This tube carries the eyepiece of an opera glass and slides in a guide with a 21.5 mm bore, 10 mm long, that also holds a felt ring of 21.15 mm free bore. Distances run forward from the front face of the moving plate that the tube is clamped to: the eyecup's spigot comes through with a 20.07 mm register to 0.7 mm and an M20 × 0.5 thread from 1.7 to 4.5 mm, and the guide begins at 0.3 mm closed and 12.3 mm fully out, when at least 8 mm of tube must remain in it. Light narrows toward the eye and measures 0.37 × (34.5 + distance) mm across at far focus; a push can tilt the tube with up to 1.6 N·m, and 4000 are made a year.

Length is squeezed from both sides. Fully out, 8 mm in the guide asks for 20.3 mm. But each millimetre longer meets a wider beam. At 20.5 mm the beam is 20.4 mm across, so I open the front bore to 20.5 mm.

With the outside at 21.45 mm, for 0.05 mm of play, this leaves a wall of 0.475 mm. The tilting couple stresses it to only about 10 MPa. The first 4.9 mm stay thicker for the M20 thread, with a 20.1 mm pilot 1 mm deep that centres on the eyecup's register.

The tube is turned from C360 brass. Sliding face, pilot and thread are cut in one chucking, so the eyepiece runs true to the guide; soft jaws hold the thin wall afterwards. A 0.3 mm chamfer narrows the nose to 20.85 mm, which enters the felt without rucking it. The outside is polished, the inside black.

The part in FreeCAD (millimetres):

```python
"""Drawtube. z = 0 is the front face of the moving plate; the tube runs forward from it, toward -z."""

import FreeCAD as App
import Part
from FreeCAD import Vector

EYE_T = 2
PLAY = 0.05
CLEAR = 0.3  # between faces that must not meet
PASS = 0.1
PILOT = 0.7  # how far the eyecup's register reaches past the moving plate into the tube
CHAMFER = 0.3
SPARE_THREAD = 0.4  # beyond the end of the eyecup's spigot
GUIDE_D, TUBE_BORE, TUBE_L = 21.5, 20.5, 20.5  # the tube's open end clears the objective's whole cone of light
CUP_THREAD = 20
CUP_SPIGOT_L = 6.5
PILOT_DEEP = PILOT + CLEAR
TUBE_D, TUBE_THREAD_L = GUIDE_D - PLAY, CUP_SPIGOT_L - EYE_T + SPARE_THREAD

front = Vector(0, 0, -TUBE_L)
tube = Part.makeCylinder(TUBE_D / 2, TUBE_L - CHAMFER, Vector(0, 0, CHAMFER - TUBE_L))
tube = tube.fuse(Part.makeCone(TUBE_D / 2 - CHAMFER, TUBE_D / 2, CHAMFER, front))
tube = tube.cut(Part.makeCylinder(CUP_THREAD / 2, TUBE_L, front))
tube = tube.cut(Part.makeCylinder((CUP_THREAD + PASS) / 2, PILOT_DEEP, Vector(0, 0, -PILOT_DEEP)))
tube = tube.cut(Part.makeCylinder(TUBE_BORE / 2, TUBE_L - TUBE_THREAD_L, front))

result = tube.removeSplitter()
Part.show(result)
```
